A strain wave gear and the crossed roller bearing of a robot's shoulder joint share this housing, which must keep the two in line within hundredths of a millimetre under 346 Nm of torque and as much tilting moment. From the bearing's front face rearward, the bearing, 70 × 100 × 13, lies from 0 to 13 mm and is held by a clamp ring with 16 M4 screws on a 113 mm circle; the gear's 82 mm flexible cup turns from 17 to 45 mm; its fixed ring, 110 mm across and 14 mm thick, lies from 45 to 59 mm with 16 M5 screws on a 100 mm circle. A motor barrel meets the housing at 56 mm, and it and the arm's casting are held by fourteen M4 screws on a 118 mm circle and a 5 mm pin; the casting leaves 145 mm round it, grease fills the inside, and 1200 are made a year.

Bearing and gear run true to each other only if their seats do, so both are bored in one round piece, turned from 6061 tube and tapped from both ends. Two separate rings would add a joint between the seats.

The bearing seat is 12.85 mm deep, so the bearing stands 0.15 mm proud and the clamp ring grips it, not the housing. Both seats are transition fits. Between them the bore narrows to 87 mm, 2.5 mm clear of the cup. This neck gives the bearing its shoulder and the sixteen M5 screws 13 mm of thread. By friction, at about 7 kN each, they hold 16 × 7000 × 0.15 × 0.05 = 840 Nm.

The gear's ring stands 3 mm out at the rear, where the motor barrel can centre on it. An outside diameter of 126 mm leaves 2 mm of metal on each side of the M4 threads beside the ring's seat.

The part in CadQuery (millimetres):

```python
"""Large gear housing. z runs rearward from the joint's output face; the bearing's front face lies at z = 25."""

import math
import cadquery as cq

PRESS = 0.005
LEAD_IN = 0.4
PITCH = {2: 0.4, 2.5: 0.45, 3: 0.5, 4: 0.7, 5: 0.8, 6: 1, 8: 1.25}
SCREW_LENGTHS = (4, 5, 6, 8, 10, 12, 16, 20, 25, 30, 35, 40, 45, 50)


def circle(pcd, count):
    """Places on a pitch circle."""
    angles = [2 * math.pi * k / count for k in range(count)]
    return [(pcd / 2 * math.cos(a), pcd / 2 * math.sin(a)) for a in angles]


def bolts(places, z, d, grip, way=1):
    """Tapped holes for the screws that clamp grip onto them, with the tap drill's run-out under the thread."""
    length = next(n for n in SCREW_LENGTHS if n >= grip + 1.5 * d)
    depth = math.ceil(length - grip + 1.5 * PITCH[d])
    face = cq.Workplane("XY", origin=(0, 0, z)).pushPoints(places)
    thread = face.circle(d / 2).extrude(-way * depth)
    core = face.circle((d - PITCH[d]) / 2).extrude(-way * (depth + 3 * PITCH[d]))
    return thread.union(core)


CLAMP_SCREWS, CLAMP_NIP = 16, 0.15  # each ring of the roller bearing stands proud of its seat by the nip
SPLINE_SCREWS = 16  # the gear maker's bolt circle
DOWEL_TIGHT = 0.02
DOWEL_GRIP = 6

# catalogue sizes
screw, count = 5, 12
sensor_t, web = 10, 7.5
roller, clamp_t, clamp_screw = (70, 100, 13), 4, 4
cup_d, cup_length = 82, 28
spline_d, spline_pcd, spline_t = 110, 100, 14
body_d, body_pcd, body_screw = 126, 118, 4
pin_d, bulkhead_t = 5, 7

# stations along z
ring_end = sensor_t + 0.5 + web
clamp_h = roller[2] / 2  # half the bearing's width, as its maker asks
roller_z = ring_end + 0.5 + clamp_h
roller_end = roller_z + roller[2]
cup_z = roller_end + clamp_h - 2.5
spline_z = cup_z + cup_length
spline_end = spline_z + spline_t
barrel_z = spline_end - 3
bulkhead_z = spline_end + bulkhead_t

# screws and dowel
outer_clamp = bolts(circle((roller[1] + body_d) / 2, CLAMP_SCREWS), roller_z, clamp_screw, clamp_t, way=-1)
spline_screws = bolts(circle(spline_pcd, SPLINE_SCREWS), spline_z, screw, spline_t)
spots = circle(body_pcd, count + 2)
barrel_screws = bolts(spots[::count // 2 + 1], barrel_z, body_screw, bulkhead_z - barrel_z)
housing_screws = bolts(
    [at for k, at in enumerate(spots) if k % (count // 2 + 1)],
    barrel_z, body_screw, bulkhead_z + bulkhead_t - barrel_z,
)
# one dowel through gear housing, barrel and bulkhead, halfway between two screws
pin_angle = (count // 4 - 0.5) * 360 / len(spots)
pin = (
    cq.Workplane("XY", origin=(0, 0, barrel_z))
    .center(body_pcd / 2, 0)
    .circle((pin_d - DOWEL_TIGHT) / 2)
    .extrude(-DOWEL_GRIP)
    .rotate((0, 0, 0), (0, 0, 1), pin_angle)
)

# Roller bearing and circular spline each sit in a transition fit.
seat, spline, bore = roller[1] / 2 - PRESS, spline_d / 2 - PRESS, cup_d / 2 + 2.5
housing = (
    cq.Workplane("XZ")
    .polyline([
        (bore, roller_end + 1),
        (seat - 4, roller_end + 1),
        (seat - 4, roller_end),
        (seat, roller_end),
        (seat, roller_z + CLAMP_NIP),
        (body_d / 2, roller_z + CLAMP_NIP),
        (body_d / 2, barrel_z),
        (spline, barrel_z),
        (spline, spline_z),
        (bore, spline_z),
    ])
    .close()
    .revolve(360, (0, 0, 0), (0, 1, 0))
    .faces("<Z or >Z")
    .edges()
    .chamfer(LEAD_IN)
)

result = (
    housing
    .cut(outer_clamp)
    .cut(spline_screws)
    .cut(barrel_screws)
    .cut(housing_screws)
    .cut(pin)
)
```
